Work table of a laser welder. Datum: middle of its front edge; x right, y back, mm.
- Lies on 32 mm square pads milled to one plane. M8 threads at (±518, 265), (±518, 740), (±218, 127), (±218, 948), (±290, 815), (0, 815), (0, 948); pads at (±290, 450) have the same thread, but no screws yet.
- Linear axis on top: M6 at x ±170, ±340, y 797 and 923; 5 mm dowels at (−255, 797), (255, 923).
- Mast at (−500, 835): four M6 on a 66 circle, at 45°.
- Cable chain: M4 at (−200, 974). Earth: M4 underneath at (390, 840).
- Removable rotator: M6 at (135, 238), (135, 362); 6 mm pins at (135, 259), (135, 341).
- Cabinet below: 1,090 × 975.
- Load 1,000 N anywhere between the pads, sinking 0.2 at most; flat work up to 950 × 600.
- Weld spatter. 100 a year.

Everything is aligned from this surface, so flatness comes first. I laser-cut it from 12 mm S235 plate and grind 0.3 mm off each face. The even 11.4 mm lies flat wherever screws pull it onto the milled pads. It is phosphated, as paint would spoil the ground thickness.

At 1,100 × 980 mm it covers the cabinet and weighs 96 kg. With the table down on all its pads, the sinking under 1,000 N is estimated at 0.13 mm and still has to be tested.

Fourteen countersunk M8 holes keep the screw heads out of the way of sheet work. The two at (±290, 450) pull the table onto its middle pads. Grinding leaves the plate's bow, which can be a millimetre or more, and the table's own weight presses out only about 0.1 mm, so without these two the middle could stand high and sink by more than 0.2 mm. Pressing out a millimetre takes some ten times that weight, about 9.4 kN, and each M8 screw can pull with 10 kN. I ask the assembly's designer to add two M8 × 20 countersunk screws there. M6 threads go right through, which gives nearly two diameters of thread.

Axis dowels are pressed in, so their holes are 0.02 mm under size. The rotator's pins must come out by hand, so theirs are 0.02 mm over. Two further M6 holes at (±255, 295) take fixtures. Front corners are rounded to 60 mm and rear ones to 5 mm.

The model, in build123d:

```python
"""Table."""

from math import cos, radians, sin, tan
from build123d import *

RIGHT, BACK, UP = Vector(1, 0, 0), Vector(0, 1, 0), Vector(0, 0, 1)
FRONT = -BACK
DOWN = -UP
BOTH = (-1, 1)
CUT = Mode.SUBTRACT
PITCH = {3: 0.5, 4: 0.7, 5: 0.8, 6: 1, 8: 1.25}
TAP_DRILL = {3: 2.5, 4: 3.3, 5: 4.2, 6: 5, 8: 6.8}
CLEAR = {3: 3.4, 4: 4.5, 5: 5.5, 6: 6.6, 8: 9}
DOWEL_TIGHT = -0.02
DOWEL_SLIP = 0.02
SKIN = 2
CABINET_X, CABINET_REAR, FRONT_WALL_Y = 545, 975, 100
INSIDE_X = CABINET_X - SKIN
CASTER_H = 104
CASTER_PAD_T = 12
FLOOR_Z = CASTER_H + CASTER_PAD_T
TUBE = 50
POST_H = 660
FRAME_BOTTOM = FLOOR_Z + SKIN
FRAME_TOP = FRAME_BOTTOM + POST_H
POST_X = INSIDE_X - TUBE / 2
POST_Y = (FRONT_WALL_Y + SKIN + TUBE / 2, CABINET_REAR - SKIN - TUBE / 2)
BEARER_X = 290
AXIS_BEARER_Y = 815
PAD_T = 10
RIM_PADS = [(s * POST_X, y) for s in BOTH for y in (265, 740)] + [(s * 218, y) for s in BOTH for y in POST_Y]
AXIS_PADS = [(-BEARER_X, AXIS_BEARER_Y), (BEARER_X, AXIS_BEARER_Y), (0, AXIS_BEARER_Y), (0, POST_Y[1])]
WORK_PADS = [(s * BEARER_X, 450) for s in BOTH]  # screwed down as well, against the plate's bow
PADS = RIM_PADS + AXIS_PADS + WORK_PADS
TABLE_W, TABLE_D, TABLE_R = 1100, 980, 60
TABLE_PLATE, TABLE_STOCK = 12, 0.3  # levelled plate of EN 10029 class C, never under size; ground on both faces
TABLE_T = TABLE_PLATE - 2 * TABLE_STOCK
TABLE_Z = FRAME_TOP + PAD_T + TABLE_T
FIXTURE_X, FIXTURE_Y = 255, 295
ROTATOR_SEAT = (135, 300)  # where the rotator's foot stands for round work
TABLE_EARTH = (390, 840)
TRAVEL = {"X": 500, "Y": 400, "Z": 300}
OVERTRAVEL = 5
DRAWN_AT = {"X": 250, "Y": 200, "Z": 8}
END_T = 12
CARRIAGE_L = 146
WING_TOP = 80
BUFFER_L = 10
DRIVE_ROOM = 68
STOP_POST_L = 30
MOUNT_Y = 63
IDLE_ROOM = {a: OVERTRAVEL + BUFFER_L + (STOP_POST_L if a == "Z" else 0) for a in TRAVEL}
LENGTH = {a: IDLE_ROOM[a] + TRAVEL[a] + CARRIAGE_L + OVERTRAVEL + BUFFER_L + DRIVE_ROOM for a in TRAVEL}
FIRST = {a: IDLE_ROOM[a] + CARRIAGE_L / 2 for a in TRAVEL}
CARRIAGE_AT = {a: FIRST[a] + DRAWN_AT[a] for a in TRAVEL}
MOUNTS = {"X": (32, 202, 542, 712), "Y": (188, 388), "Z": (22, 222, 292, 362)}
MOUNT_DOWELS = {"X": (117, 627), "Y": (206, 370), "Z": (257, 327)}
X_AXIS_Y, Y_AXIS_FRONT, Z_BACK = 860, 557, 825
SADDLE_T = 12
STACK_X = CARRIAGE_AT["X"] - LENGTH["X"] / 2
Y_AXIS_Z = TABLE_Z + WING_TOP + SADDLE_T
FOOT_Z = Y_AXIS_Z + WING_TOP + SADDLE_T
Z_AXIS_Z = FOOT_Z + 1 + END_T
MODULE = {
    "X": Plane((-LENGTH["X"] / 2, X_AXIS_Y, TABLE_Z), x_dir=RIGHT, z_dir=UP),
    "Y": Plane((STACK_X, Y_AXIS_FRONT, Y_AXIS_Z), x_dir=BACK, z_dir=UP),
    "Z": Plane((STACK_X, Z_BACK, Z_AXIS_Z), x_dir=UP, z_dir=FRONT)}
ROTATOR_BOLT = 62
ROTATOR_PIN = 41
PIN_D = 6
CHAIN_END = 20
X_CHAIN_W = 60
X_CHAIN_Y = 988
X_CHAIN_ENDS = (-190, STACK_X - 196)
CHAIN_SCREW_INSET = 16
FLANGE_PCD = 66
MAST_AT = (-500, 835)


def spot(at, way=UP):
    """The place at a point whose z points along way."""
    return Plane(at, z_dir=way).location


def ring(pcd, count, z=0, start=0):
    """Points on a bolt circle."""
    return [(pcd / 2 * cos(a := radians(start + 360 * k / count)), pcd / 2 * sin(a), z) for k in range(count)]


def level(points, z):
    return [(x, y, z) for x, y in points]


def rod(points, way, d, length, mode=Mode.ADD):
    """Cylinders that start at the points and run along way."""
    with Locations(*[spot(p, way) for p in points]):
        Cylinder(d / 2, length, align=(Align.CENTER, Align.CENTER, Align.MIN), mode=mode)


def cone(points, way, d0, d1, length, mode=Mode.ADD):
    with Locations(*[spot(p, way) for p in points]):
        Cone(d0 / 2, d1 / 2, length, align=(Align.CENTER, Align.CENTER, Align.MIN), mode=mode)


def drill(points, face, d, depth):
    """Holes into the face that looks along face."""
    rod(points, -face, d, depth, CUT)


def blind(points, face, d, depth):
    """Holes that end in the point of a 140 degree drill."""
    drill(points, face, d, depth)
    cone([Vector(p) - face * depth for p in points], -face, d, 0, d / 2 * tan(radians(20)), CUT)


def tap(points, face, size, depth):
    """Blind threads, drilled three pitches deeper."""
    drill(points, face, size, depth)
    blind(points, face, TAP_DRILL[size], depth + 3 * PITCH[size])


def countersink(points, face, size, through):
    """For ISO 10642 heads."""
    drill(points, face, CLEAR[size], through)
    cone(points, -face, 2.24 * size, CLEAR[size], (2.24 * size - CLEAR[size]) / 2, CUT)


def box_in(x, y, radius=0, mode=Mode.ADD):
    """A rectangle between two values on each axis of the sketch."""
    with Locations((sum(x) / 2, sum(y) / 2)):
        if radius:
            RectangleRounded(x[1] - x[0], y[1] - y[0], radius, mode=mode)
        else:
            Rectangle(x[1] - x[0], y[1] - y[0], mode=mode)


def about(middle, size):
    return middle - size / 2, middle + size / 2


def on_sole(spread, at=(0, 0)):
    """The two bolts or the two pins of the rotator's foot."""
    return [(at[0], at[1] + s * spread) for s in BOTH]


def on_base(xs, z=0):
    """Points on both mounting ledges of a module."""
    return [(x, s * MOUNT_Y, z) for x in xs for s in BOTH]


def mount_dowels(axis, z=0):
    return [(x, s * MOUNT_Y, z) for x, s in zip(MOUNT_DOWELS[axis], BOTH)]


def chain_screws(x, y, width, along):
    """The two screws of a chain's end link."""
    return [Vector(x, y) + UP.cross(along) * s * (width / 2 - CHAIN_SCREW_INSET) for s in BOTH]


X_CHAIN_SCREWS = [chain_screws(x - CHAIN_END / 2, X_CHAIN_Y, X_CHAIN_W, RIGHT) for x in X_CHAIN_ENDS]


def seen_from(plane, axis, points):
    """Points of a module in the coordinates of what carries it."""
    return [plane.to_local_coords(MODULE[axis].from_local_coords(p)) for p in points]


with BuildPart() as table:
    with BuildSketch() as outline:
        box_in(about(0, TABLE_W), (0, TABLE_D))
        fillet(outline.vertices().group_by(Axis.Y)[0], TABLE_R)
        fillet(outline.vertices().group_by(Axis.Y)[-1], 5)
    extrude(amount=-TABLE_T)
    top = Plane.XY.offset(TABLE_Z)
    countersink(level(PADS, 0), UP, 8, TABLE_T)
    drill(seen_from(top, "X", on_base(MOUNTS["X"])), UP, 6, TABLE_T)
    drill(seen_from(top, "X", mount_dowels("X")), UP, 5 + DOWEL_TIGHT, TABLE_T)
    drill([Vector(MAST_AT) + p for p in ring(FLANGE_PCD, 4, start=45)], UP, 6, TABLE_T)
    drill(X_CHAIN_SCREWS[0][:1], UP, 4, TABLE_T)
    tap([(*TABLE_EARTH, -TABLE_T)], DOWN, 4, 6)
    drill([(s * FIXTURE_X, FIXTURE_Y, 0) for s in BOTH], UP, 6, TABLE_T)
    drill(level(on_sole(ROTATOR_BOLT, ROTATOR_SEAT), 0), UP, 6, TABLE_T)  # the rotator's bolts
    drill(level(on_sole(ROTATOR_PIN, ROTATOR_SEAT), 0), UP, PIN_D + DOWEL_SLIP, TABLE_T)  # and its pins

result = table.part
```
